- Connects a cable's drain wire to the earthed springs that touch an RJ45 plug's two sides.
- Datum: x back from the plug's front, z up from its latch face, y from its middle; mm.
- Plastic body it goes round: 11.28 wide, z 0.2 to 6.4, from x 5.8 to 13.5; then up to z 8.3, to its end at x 21.75. The front block, ahead of x 5.8, is 11.68 x 6.60.
- Recess in the body's contact side: x 5.8 to 9.4, 8.65 wide, floor at z 5.9.
- Jack mouth: 11.9 x 6.8.
- Latch: 6.1 wide under the body, ends at x 15, and must swing up to it.
- Cable chamber: open at the rear, 9.1 wide, floor at z 1.5. The bare drain wire lies on this floor at y 0.4 to 1.3, pressed down at x 18.
- No pull from the cord. Dry air. 1,000,000 a year.

The body is 0.4 mm narrower than its front block, so 0.2 mm sheet brings the sides flush at 11.68 mm, where the jack's springs touch. I use C260 brass, which bends well at an inside radius of one thickness, and plate it with nickel. It is stamped as an open channel, because a closed ring couldn't pass the front block or the raised rear. Its flanges are closed once it is on the body.

Under the body, the flanges leave 6.3 mm open for the latch as far as x 17, then nearly meet. The contact side stops at x 13.4, ahead of the rear step.

A panel 8.4 mm wide is sunk 0.5 mm into the recess and stops the shell from sliding back. Slits of 0.25 mm free its sides.

For the drain wire, two tongues 2.9 mm wide hook round the rear edge and reach 5.25 mm along the chamber's floor. The wire's whole path there lies over one of them.

CAD program (CadQuery, mm):

```python
"""Shell. Stamped as an open channel; its flanges are closed on the bare housing, and its tongues are then tucked in."""

from math import radians, tan
import cadquery as cq

PLUG_W, PLUG_H = 11.68, 6.6
LATCH_W = 6.1
PLUG_L = 21.75
STEP_X = 13.5
BLOCK_L = 5.8
FLOOR = 1.45
BAR_X = 1.05
BAR_Z = 3.2
BAR_H = 2.9
BAR_PLAY = 0.05
BAR_LOW = BAR_Z - BAR_H / 2
SHEET, BEND_R, GAP = 0.2, 0.2, 0.1
SHELL_X, BAND_END, WALL_TOP = BLOCK_L + GAP, STEP_X - GAP, 5.95
NOTCH_W, NOTCH_END = LATCH_W + 2 * GAP, 17.0  # lets the latch swing up to the body
PANEL_X, PANEL_W, PANEL_DROP, PANEL_ANGLE, SLIT = 9.2, 8.4, 0.5, 60, 0.25
SLIT_END = PANEL_X + 2 * SLIT
TONGUE_X, TONGUE_W = 16.5, 2.9  # two tongues reach into the chamber, one of them under the drain wire
ON_START = (False, True, False)


def floor(x):
    """The drafted floor of the cable's chamber."""
    return FLOOR + (BAR_LOW - BAR_PLAY - FLOOR) * (PLUG_L - x) / (PLUG_L - BAR_X)


top, low, radius = PLUG_H - SHEET / 2, SHEET / 2, BEND_R + SHEET / 2

shell = (
    cq.Workplane("YZ", origin=(SHELL_X, 0, PLUG_H / 2))
    .rect(PLUG_W, PLUG_H)
    .extrude(PLUG_L - SHELL_X)
    .edges("|X")
    .fillet(BEND_R + SHEET)
    .faces("<X or >X")
    .shell(-SHEET)
    .cut(cq.Workplane("XY").box(NOTCH_END, NOTCH_W, SHEET, centered=ON_START))
    .cut(cq.Workplane("XY").box(PLUG_L, GAP, SHEET, centered=ON_START))
)

# The contact side is open over the rear step, and slit for the panel
shell = shell.cut(
    cq.Workplane("XY")
    .box(SLIT_END, PANEL_W + 2 * SLIT, PLUG_H, centered=ON_START)
    .translate((0, 0, WALL_TOP))
).cut(
    cq.Workplane("XY")
    .box(PLUG_L, PLUG_W, PLUG_H, centered=ON_START)
    .translate((BAND_END, 0, WALL_TOP))
)

# Sunken panel, which keys the shell to the housing
foot = PANEL_X - PANEL_DROP / tan(radians(PANEL_ANGLE))
sunk = top - PANEL_DROP
miter = low * tan(radians(PANEL_ANGLE / 2))
panel = (
    cq.Workplane("XZ", origin=(0, PANEL_W / 2, 0))
    .polyline([
        (SHELL_X + SHEET, sunk - low),
        (foot + miter, sunk - low),
        (PANEL_X + miter, top - low),
        (SLIT_END, top - low),
        (SLIT_END, top + low),
        (PANEL_X - miter, top + low),
        (foot - miter, sunk + low),
        (SHELL_X + SHEET, sunk + low),
    ])
    .close()
    .extrude(PANEL_W)
)
for x, z, bend in (
    (foot - miter, sunk + low, BEND_R),
    (foot + miter, sunk - low, BEND_R + SHEET),
    (PANEL_X + miter, top - low, BEND_R),
    (PANEL_X - miter, top + low, BEND_R + SHEET),
):
    panel = panel.edges(cq.selectors.NearestToPointSelector((x, 0, z))).fillet(bend)
shell = shell.union(panel)

# Tongues hook the rear flanges round the housing's floor; the drain wire is pressed down onto one of them
turn = PLUG_L + radius
inner, outer = turn - low, turn + low
lean = low * (floor(TONGUE_X) - floor(turn)) / (turn - TONGUE_X)  # the tip is square to the drafted floor
tongue = (
    cq.Workplane("XZ", origin=(0, GAP / 2 + TONGUE_W, 0))
    .polyline([
        (NOTCH_END, 0),
        (outer, 0),
        (outer, floor(outer) + SHEET),
        (TONGUE_X + lean, floor(TONGUE_X + lean) + SHEET),
        (TONGUE_X - lean, floor(TONGUE_X - lean)),
        (inner, floor(inner)),
        (inner, SHEET),
        (NOTCH_END, SHEET),
    ])
    .close()
    .extrude(TONGUE_W)
)
for x, z, bend in (
    (inner, SHEET, BEND_R),
    (inner, floor(inner), BEND_R),
    (outer, 0, BEND_R + SHEET),
    (outer, floor(outer) + SHEET, BEND_R + SHEET),
):
    middle = (x, (GAP + TONGUE_W) / 2, z)
    tongue = tongue.edges(cq.selectors.NearestToPointSelector(middle)).fillet(bend)
shell = shell.union(tongue).union(tongue.mirror("XZ"))

result = shell
```
